Please design the half-stand of a toggle clamp; two stand back to back and carry the linkage between them.

Datum: midway between the two pivots, on the clamp's middle plane. The pivots are 5.96 mm pins, 16 mm in front and 16 mm behind, 27 mm above the fence it stands on. The moving layers need this part's inner face 3.01 mm from the middle plane around the pivots. When the clamp is open, a handle eye of 6.75 mm radius, centred on the datum and in the same layer as your part, must come to rest on it.

The fence has T-slots for 1/4 in screws parallel to the pins, 9.5 mm in front of and behind the datum; only the front one is free. A bolt washer begins 20.6 mm in front.

The worst load is 900 N upward, 83.4 mm in front of the datum. It puts 4.7 kN on the front pin and 4.2 kN on the rear, shared by both halves. Quantity: 4,000 a year, for a dusty workshop.

Tipping decides the foot. It is 40 mm long, so its heel lies 29.5 mm behind the screws, and the two screws together pull 900 x 103.4 / 29.5 = 3.15 kN. Each half takes 1.58 kN on an 11.8 mm lever: 239 MPa on average in 3.42 mm sheet. That calls for S355 in a cold-forming grade.

The ears have 6.75 mm radius round 6 mm reamed holes. With 2.35 kN on 7.5 x 3.42 mm, they see 92 MPa. Below them a 28° joggle brings the plate in to the middle plane, so the two halves support each other. Between them a saddle of 6.75 mm radius catches the open handle's eye.

The foot has a hole on each side of centre. This makes the part symmetrical, so one shape serves as both halves. It is stamped, because the joggle and foot bend lie close together, then drilled, reamed and zinc plated.

The part in CadQuery (millimetres):

```python
"""Clamp base, about the brief's datum but lying down: y is up when it stands, z runs along the pins."""

from math import asin, cos, radians, sin, sqrt, tan
import cadquery as cq

INCH = 25.4
SIDES = (1, -1)  # right, left
BOLT_HOLE = 6.8
T_PITCH = 0.75 * INCH
THIN = 2.66
THICK, THICK_R = 3.42, 3.5  # of the outer layer: base and handle
AD = 32
AB = 16
EYE_R = 6.75
CORNER_R = 3
PIVOT_HOLE = 6
PLAY = 0.35
CHEEK = THIN + PLAY  # inner face of the outer layer, from the middle plane
PIVOT_H = 27
FOOT_L, FOOT_W, FOOT_PITCH, FOOT_HOLE = 40, 21.5, T_PITCH, 13.5
BASE_JOGGLE = (-9, CHEEK, 0, -28)  # first corner, from, to, angle
PIVOT_A = (-AD / 2, 0)
PIVOT_D = (AD / 2, 0)


def joggle_line(start, joggle, end, sheet, side):
    """Corners of the upper (side 1) or lower (side -1) face of a plate that steps sideways."""
    at, first, second, angle = joggle
    run = abs(second - first) / tan(radians(angle))
    at += side * sheet / 2 * tan(radians(angle / 2))
    rise = (1 + side) * sheet / 2
    return [(x, z + rise) for x, z in [(start, first), (at, first), (at + run, second), (end, second)]]


def fillet_bends(body, corners, radius):
    edges = [body.edges("|X").edges(cq.selectors.NearestToPointSelector((0, y, z))).val() for y, z in corners]
    return body.newObject(edges).fillet(radius)


def clamp_base_outline(depth=PIVOT_H):  # the saddle between the ears stops the open handle's eye
    flank = asin(2 * EYE_R / AB)
    x, y = EYE_R * sin(flank), -EYE_R * cos(flank)  # end of the saddle
    neck = -sqrt(EYE_R**2 - ((FOOT_L - AD) / 2) ** 2)
    return (
        cq.Workplane("XY")
        .moveTo(-x, y)
        .threePointArc((0, -EYE_R), (x, y))
        .lineTo(AD / 2 - x, -y)
        .threePointArc((AD / 2, EYE_R), (FOOT_L / 2, neck))
        .lineTo(FOOT_L / 2, -depth)
        .lineTo(-FOOT_L / 2, -depth)
        .lineTo(-FOOT_L / 2, neck)
        .threePointArc((-AD / 2, EYE_R), (x - AD / 2, -y))
        .close()
        .extrude(FOOT_W)
        .edges("|Z")
        .filter(lambda e: abs(e.Center().x) > AD / 2 and e.Center().y > -EYE_R)
        .fillet(CORNER_R)
    )


# bent sheet, long enough to be trimmed by the outline
heel = THICK - PIVOT_H
upper = joggle_line(2 * EYE_R, BASE_JOGGLE, heel, THICK, 1)
lower = joggle_line(2 * EYE_R, BASE_JOGGLE, -PIVOT_H, THICK, -1)
half = (
    cq.Workplane("YZ")
    .polyline(upper + [(heel, FOOT_W), (-PIVOT_H, FOOT_W)] + lower[::-1])
    .close()
    .extrude(AD, both=True)
)
half = fillet_bends(half, [upper[2], upper[3], lower[1]], THICK_R)
half = fillet_bends(half, [upper[1], lower[2], lower[3]], THICK_R + THICK)

half = half.intersect(clamp_base_outline())
half = half.edges("|Y").edges(">Z").fillet(CORNER_R)

pivot_holes = cq.Workplane("XY").pushPoints([PIVOT_A, PIVOT_D]).circle(PIVOT_HOLE / 2).extrude(FOOT_W)
bolt_holes = (
    cq.Workplane("XZ", origin=(0, heel, FOOT_HOLE))
    .pushPoints([(s * FOOT_PITCH / 2, 0) for s in SIDES])
    .circle(BOLT_HOLE / 2)
    .extrude(THICK)
)

result = half.cut(pivot_holes).cut(bolt_holes)
```
